This plate closes the back of a servo motor's housing and carries the rear bearing. Take z = 0 at the joint with the housing, positive to the rear.

- Housing: 130 square with four lugs 86 wide, bore 122, and M6 threads at radius 68, at 33.5° and every 90° on. The joint takes an O-ring of 1.5 cord. Each side has cooling grooves 3 deep that run out at the joint, the nearest starting 21.35 from the side's middle. Between the lugs the housing is round, 129 across, to clear the motor's mounting bolts.
- Bearing 20 x 47 x 14, from z = -12 to 2, free to slide. A wave washer behind it needs 2.2 mm and pushes with 86 N. Radial load is 213 N.
- A 14 mm shaft stub passes to the rear.
- A circuit board with a 60 bore lies from z = -22 to -20.4. Loose leads behind it must not touch the shaft.
- Encoder cover: bore 64, foot 102 across, four M4 screws at radius 54.5 on the diagonals, O-ring 92 x 2.
- Encoder tether: two M3 screws at x = ±27.5, seated at z = 11.

Splash and dust outside. Yearly need: 20,000.

Hub, ribs and screw bosses in one piece at this volume call for an A380 die casting. Both sides are then turned, because bearing, spigot and seals need true faces.

The spigot is 121.92 across and 6 long, so it centres with 0.08 mm of play. Its O-ring groove squeezes the 1.5 mm cord by 23%.

The bearing hub has a 4.5 mm wall round the 47 mm bore and reaches forward to z = -24. That is through the board's bore, so it doubles as a fence between leads and shaft. The bore runs on to z = 4.2, which leaves the wave washer its 2.2 mm.

Round the hub the plate is cored to a 4.5 mm web, to suit casting. Four ribs tie the hub to the bosses of the cover's screws.

At the back a 63.7 mm pad pilots the cover and seats the tether. The M6 heads sit on ledges 3 mm below the back face. The holes for cover and tether are blind, so no water gets in by them.

The model, in build123d:

```python
"""Rear plate."""

import math
from build123d import *

FRAME = 130
LUG_WIDTH = 86
LUG_R = 3.5
NOTCH_R = 1.5
BARREL_R = 64.5  # the round that shows in the four corner notches
TIE_R = 68  # pinwheel of M6 screws that holds the ends on the body
TIE_ANGLE = 33.5
M6_CLEAR = 6.6
LEAD_IN = 0.5
STOCK = 0.7  # on the machined faces of the die castings
DRAFT = 1.2
CORE_DRAFT = 2
POCKET_RIM, POCKET_FROM, POCKET_LAND = 2.2, 17, 0.7
FLANGE_LENGTH = 18
TIE_SINK_D = 11
RIB = 3
SPIGOT_LONG, SPIGOT_WALL, SPIGOT_PLAY = 6, 2.75, 0.08
RING_GROOVE_DEEP = 1.15
RING_GROOVE_WIDE = 2
RING_LAND = 2
BODY_LENGTH = 114
BODY_END = FLANGE_LENGTH + BODY_LENGTH
GROOVE_FIRST = 23
GROOVE_WIDE = 3.3
GROOVE_DEEP = 3
PLATE_THICK, PLATE_EDGE = 9, 2
LEDGE, LEDGE_FROM, LEDGE_R = 6, 28, 6  # sunk corners under the screw heads
PLATE_FLOOR = 4.5
REAR_HUB_D, REAR_HUB_LONG = 56, 24  # reaches into the board's bore, and shuts the leads off from the shaft
PAD_D, PAD_HIGH, PLATE_HOLE = 63.7, 2, 16  # pilot for the cap and seat for the tether
PAD_RIM, PAD_FLOOR = 2.8, 7.5
CAP_RING_BORE, CAP_RING_CORD, CAP_GROOVE_WIDE, CAP_GROOVE_DEEP = 92, 2, 2.7, 1.55
CAP_THREAD, CAP_DRILL, TETHER_THREAD, TETHER_DRILL = 7.2, 8.7, 6, 7.5
CAP_SCREW_R = 54.5
REAR_BEARING, REAR_BEARING_AT = (20, 47, 14), 120
BOSS_D = 8
WAVE_HIGH = 2.2
WAVE_AT = REAR_BEARING_AT + REAR_BEARING[2]
STATOR_D = 122
TETHER_SCREW_R = 27.5


def polar(r, degrees):
    return r * math.cos(math.radians(degrees)), r * math.sin(math.radians(degrees))


def lean(high, degrees=CORE_DRAFT):
    return high * math.tan(math.radians(degrees))


def profile(points):
    """A closed outline on XZ, mostly the half section of a round piece: (radius, z), or (radius, z, fillet)."""
    with BuildSketch(Plane.XZ) as sketch:
        Polygon(*[p[:2] for p in points], align=None)
        for *corner, r in (p for p in points if len(p) > 2):
            fillet(sketch.vertices().sort_by_distance((*corner, 0))[0], r)
    return sketch.sketch


TIES = [polar(TIE_R, TIE_ANGLE + 90 * k) for k in range(4)]
CAP_SCREWS = [polar(CAP_SCREW_R, 45 + 90 * k) for k in range(4)]
TETHER_SCREWS = [(TETHER_SCREW_R, 0), (-TETHER_SCREW_R, 0)]


def frame_outline():
    """Four flat lugs on a round barrel; the notches between them clear the mounting bolts."""
    with BuildSketch() as outline:
        Rectangle(FRAME, LUG_WIDTH)
        Rectangle(LUG_WIDTH, FRAME)
        Circle(BARREL_R)
        fillet([v for v in outline.vertices() if math.hypot(v.X, v.Y) > BARREL_R + 1], LUG_R)
        fillet([v for v in outline.vertices() if math.hypot(v.X, v.Y) < BARREL_R + 1], NOTCH_R)
    return outline.sketch


def lug_pockets(spigot, less=0.0):
    """Cored pockets in the lugs' joint faces, outside the spigot and short of the body's grooves; the screws keep their bosses"""
    rim, land, end = FRAME / 2 - POCKET_RIM - less, FRAME / 2 - GROOVE_DEEP - POCKET_LAND - less, LUG_WIDTH / 2 - POCKET_RIM - less
    with BuildSketch() as pockets:
        with PolarLocations(0, 4):
            Polygon((end, POCKET_FROM), (rim, POCKET_FROM), (land, GROOVE_FIRST - GROOVE_WIDE / 2), (land, end), (end, end), align=None)
        mirror(about=Plane.XZ)
        Circle(spigot / 2 + STOCK + less, mode=Mode.SUBTRACT)
        for k in range(4):
            with Locations(Rot(0, 0, 90 * k)):
                with Locations((0, TIES[0][1] - TIE_SINK_D / 2 - 1.8)):
                    Rectangle(FRAME, 14, align=Align.MIN, mode=Mode.SUBTRACT)
        fillet(pockets.vertices(), 0.9)
    return pockets.sketch


def spigot_line(bore, face, way):
    """The turned outside of a spigot from its tip to the joint face; way is +1 if it points to the rear."""
    r, tip = (bore - SPIGOT_PLAY) / 2, face + way * SPIGOT_LONG
    return [(r - LEAD_IN, tip), (r, tip - way * LEAD_IN), (r, face)]


def ring_groove(bore, face, way):
    floor, near, far = bore / 2 - RING_GROOVE_DEEP, face + way * RING_LAND, face + way * (RING_LAND + RING_GROOVE_WIDE)
    return [(floor, near), (FRAME / 2, near), (FRAME / 2, far), (floor, far)]


PLATE_ROOM = STATOR_D - 2 * SPIGOT_WALL
SWING = FRAME * 0.75  # a radius beyond the corners
PAD_TOP = PLATE_THICK + PAD_HIGH
WAVE_SEAT = WAVE_AT + WAVE_HIGH - BODY_END
PLATE_BACK = [(PAD_D / 2 - LEAD_IN, PAD_TOP), (PAD_D / 2, PAD_TOP - LEAD_IN), (PAD_D / 2, PLATE_THICK)]
REAR_SEAT = [(REAR_BEARING[1] / 2 + LEAD_IN, -REAR_HUB_LONG), (REAR_BEARING[1] / 2, LEAD_IN - REAR_HUB_LONG), (REAR_BEARING[1] / 2, WAVE_SEAT), (PLATE_HOLE / 2 - 1, WAVE_SEAT)]
CAP_GROOVE_R = (CAP_RING_BORE + CAP_RING_CORD) / 2


def plate_casting():
    tip, wall, seat, spigot = -SPIGOT_LONG - STOCK, PLATE_ROOM / 2, REAR_BEARING[1] / 2 - STOCK / 2, STATOR_D / 2 + STOCK / 2
    with BuildPart() as casting:
        extrude(Pos(0, 0, -STOCK) * frame_outline(), amount=PLATE_THICK + 2 * STOCK, taper=DRAFT)
        fillet(casting.edges().group_by(Axis.Z)[-1], PLATE_EDGE)
        with BuildSketch(Plane.XY.offset(LEDGE)):
            for k in range(4):
                with Locations(Rot(0, 0, 90 * k)):
                    with Locations((TIES[0][0] - LEDGE_R - 1, LEDGE_FROM + 2)):
                        RectangleRounded(30, 30, LEDGE_R, align=Align.MIN)
        extrude(amount=PLATE_THICK, taper=-3 * CORE_DRAFT, mode=Mode.SUBTRACT)
        extrude(Pos(0, 0, PLATE_FLOOR) * lug_pockets(STATOR_D, 0.3), amount=-PLATE_FLOOR - STOCK, taper=-CORE_DRAFT, mode=Mode.SUBTRACT)
        revolve(profile([(0, tip), (spigot, tip), (spigot + lean(SPIGOT_LONG), -STOCK), (0, -STOCK)]), Axis.Z)
        revolve(profile([(0, tip), (wall, tip), (wall - 0.4, PLATE_FLOOR, 1.5), (0, PLATE_FLOOR)]), Axis.Z, mode=Mode.SUBTRACT)
        revolve(profile([  # bearing hub and pad
            (0, -REAR_HUB_LONG), (REAR_HUB_D / 2, -REAR_HUB_LONG), (REAR_HUB_D / 2 + 0.6, PLATE_FLOOR, 1.5), (PAD_D / 2, PLATE_FLOOR),
            (PAD_D / 2 + STOCK, PLATE_THICK), (PAD_D / 2 + STOCK / 2, PAD_TOP + STOCK), (0, PAD_TOP + STOCK),
        ]), Axis.Z)
        with BuildSketch(Plane.XY.offset(PLATE_FLOOR + 1)):  # bosses under the screws of cap and tether
            with PolarLocations(CAP_SCREW_R, 4, 45):
                Circle(BOSS_D / 2 + 0.2)
                Rectangle(5, BOSS_D + 0.4, align=(Align.MIN, Align.CENTER))
            with Locations(*TETHER_SCREWS):
                Circle(BOSS_D / 2 - 0.3)
        extrude(amount=-PLATE_THICK, taper=CORE_DRAFT)
        with BuildSketch(Plane.XY.offset(PLATE_FLOOR + 1)):  # ribs
            with PolarLocations((REAR_HUB_D / 2 + CAP_SCREW_R) / 2 - 1, 4, 45):
                Rectangle(CAP_SCREW_R - REAR_HUB_D / 2, RIB + 0.5)
        extrude(amount=-PLATE_THICK + 2, taper=CORE_DRAFT)
        with BuildSketch(Plane.XY.offset(PAD_FLOOR)) as recess:  # leaves a rim and the tether's two bosses
            Circle(PAD_D / 2 - PAD_RIM)
            with Locations(*TETHER_SCREWS):
                Circle(BOSS_D / 2 - 0.5, mode=Mode.SUBTRACT)
            fillet(recess.vertices(), 1.5)
        extrude(amount=PAD_TOP + STOCK - PAD_FLOOR, taper=-2 * CORE_DRAFT, mode=Mode.SUBTRACT)
        revolve(profile([
            (0, -REAR_HUB_LONG), (seat, -REAR_HUB_LONG), (seat - lean(REAR_HUB_LONG, DRAFT), WAVE_SEAT - STOCK, 0.8), (PLATE_HOLE / 2 + 0.3, WAVE_SEAT - STOCK),
            (PLATE_HOLE / 2, PAD_FLOOR - 1), (PLATE_HOLE / 2 + 1, PAD_FLOOR + 1), (0, PAD_FLOOR + 1),
        ]), Axis.Z, mode=Mode.SUBTRACT)
    return casting.part


with BuildPart() as plate:
    add(plate_casting())
    revolve(profile([(0, PAD_TOP), *PLATE_BACK, (SWING, PLATE_THICK), (SWING, PAD_TOP + 2), (0, PAD_TOP + 2)]), Axis.Z, mode=Mode.SUBTRACT)
    revolve(profile([*REAR_SEAT, (0, WAVE_SEAT), (0, -REAR_HUB_LONG)]), Axis.Z, mode=Mode.SUBTRACT)
    revolve(profile([(PLATE_ROOM / 2 - 2, -SPIGOT_LONG), *spigot_line(STATOR_D, 0, -1), (SWING, 0), (SWING, -REAR_HUB_LONG), (PLATE_ROOM / 2 - 2, -REAR_HUB_LONG)]), Axis.Z, mode=Mode.SUBTRACT)
    revolve(profile(ring_groove(STATOR_D, 0, -1)), Axis.Z, mode=Mode.SUBTRACT)
    with BuildSketch(Plane.XY.offset(PLATE_THICK)):
        Circle(CAP_GROOVE_R + CAP_GROOVE_WIDE / 2)
        Circle(CAP_GROOVE_R - CAP_GROOVE_WIDE / 2, mode=Mode.SUBTRACT)
    extrude(amount=-CAP_GROOVE_DEEP, mode=Mode.SUBTRACT)
    with Locations(*TIES):
        Hole(M6_CLEAR / 2)
    with Locations(*[(x, y, PAD_TOP) for x, y in TETHER_SCREWS]):
        Hole(3 / 2, TETHER_THREAD)
        Hole(2.5 / 2, TETHER_DRILL)
    with Locations(*[(x, y, PLATE_THICK) for x, y in CAP_SCREWS]):
        Hole(4 / 2, CAP_THREAD)
        Hole(3.3 / 2, CAP_DRILL)

result = plate.part
```
